Users of a small laboratory centrifuge want to see through the closed lid whether the rotor has stopped. The lid's moulded shell has a round hole over the rotor's middle; this part closes it and stays transparent.

- Hole: 25.0 mm across at the top, widening to 25.4 mm at its lower end, 8 mm down. The lower end is a free, square edge.
- Seat: a flat 30 mm across round the hole. Beyond it the lid's surface rises at 17 degrees.
- It is fitted from above by hand, without tools or adhesive, and stays in when the lid swings up through 90 degrees.
- At least 20 mm of the hole's width must stay clear to look through.
- The top is wiped daily with detergent or 70% ethanol, so nothing on it should catch a cloth.
- Volume: 4,000 a year.

Polycarbonate is clear and tough enough for snap hooks, and at 4,000 a year a small polished mould makes disc and hooks in one shot. A slide frees each barb.

The disc is 29 mm across on the 30 mm seat, and 1.5 mm thick. Its upper edge is rounded by 0.8 mm, so a cloth slides over it. Two hooks, 5 mm wide, hang down inside the hole and leave 22 mm between them for the view.

Each arm is 1.2 mm thick at its root and carries a 1 mm barb. To enter the hole, the barb's corners must move in by 0.95 mm at 8.7 mm from the root. The strain is 1.5 x 1.2 x 0.95 / 8.7² = 2.3%, which polycarbonate bears for a moment.

It should not bear it for years, because alcohol can crack strained polycarbonate. The barbs therefore catch 8.2 mm down, 0.2 mm below the hole's edge, and the arms stand free of its wall.

The model, in CadQuery:

```python
"""Sight window."""

import cadquery as cq

HOOK_PLAY = 0.2
WINDOW_D = 29
WINDOW_BORE = 25
WINDOW_NECK = 8


def snap_hooks(x, root, catch, width):
    """Two arms that hang from z = root, with barbs that catch under z = catch."""
    catch -= HOOK_PLAY
    return (
        cq.Workplane("XZ")
        .polyline([(x - 1.2, root), (x - 1, catch - 2.5), (x - 0.1, catch - 2.5), (x + 1, catch - 0.5), (x + 1, catch), (x, catch), (x, root)])
        .close()
        .extrude(width / 2, both=True)
        .mirror("YZ", union=True)
    )


window = (
    cq.Workplane("XY")
    .circle(WINDOW_D / 2)
    .extrude(1.5)
    .faces(">Z")
    .edges()
    .fillet(0.8)
    .union(snap_hooks(WINDOW_BORE / 2 - 0.3, 0, -WINDOW_NECK, 5))
)

result = window
```
